A work table's top is shifted toward a robot by a fine screw, and the operator turns the screw by this part. The screw's end is 10 mm thick, has a flat 1 mm deep, and stands 30 mm out of a 16 mm spacer tube, against which the part also takes the screw's thrust. The table top's underside is 30 mm above the screw's axis, and its front edge lies 45 mm beyond the tube's end at mid travel, moving 40 mm each way. A button-head screw M4 x 6 goes into the part's outer end. Turning takes about 0.2 N m; 120 are needed a year.

The grip has to come out from under the table's edge, so the knob is long: 68 mm, with its wide end starting 42 mm from the tube, close to the edge at mid travel. With the top moved fully toward the operator, the edge overhangs it by 17 mm, and one reaches in from below.

The grip is 42 mm across and knurled, which leaves 9 mm under the table top and needs only 10 N at the rim for 0.2 N m. Behind it the body is 34 mm, and its flat end face bears on the tube.

It is turned from aluminium 6061-T6. The 10.02 mm bore is 31 mm deep, so the screw's end doesn't touch bottom before the face seats. An M5 set screw, 16 mm from that face, bears on the shaft's flat and carries the torque. The outer end has an M4 thread.

The part in OpenSCAD (millimetres):

```openscad
// Feed knob. Its wide end is knurled.

$fn = 96;

PITCH = [[4, 0.7], [5, 0.8]];
KNOB_D = 42;
KNOB_LENGTH = 68;
eps = 0.01;

// Corners (diameter, z) turned about Z.
module turned(profile) {
    rotate_extrude()
        polygon([for (p = profile) [p[0] / 2, p[1]]]);
}

// A tapped hole, depth under the XY plane, with its core drilled three pitches deeper.
module tap(size, depth) {
    pitch = lookup(size, PITCH);
    core = size - pitch;
    floor_z = -depth - 3 * pitch;
    turned([
        [0, floor_z], [core, floor_z], [core, -depth],
        [size, -depth], [size, eps], [0, eps]
    ]);
}

KNOB_PROFILE = [
    [10.02, 0],
    [KNOB_D - 10, 0],
    [KNOB_D - 8, 1],
    [KNOB_D - 8, 40],
    [KNOB_D, 42],
    [KNOB_D, KNOB_LENGTH - 2],
    [KNOB_D - 4, KNOB_LENGTH],
    [0, KNOB_LENGTH],
    [0, 31],
    [10.02, 31]
];

difference() {
    turned(KNOB_PROFILE);
    translate([KNOB_D / 2 - 4, 0, 16])
        rotate([0, 90, 0])
            tap(5, 14);
    translate([0, 0, KNOB_LENGTH])
        tap(4, 8);
}
```
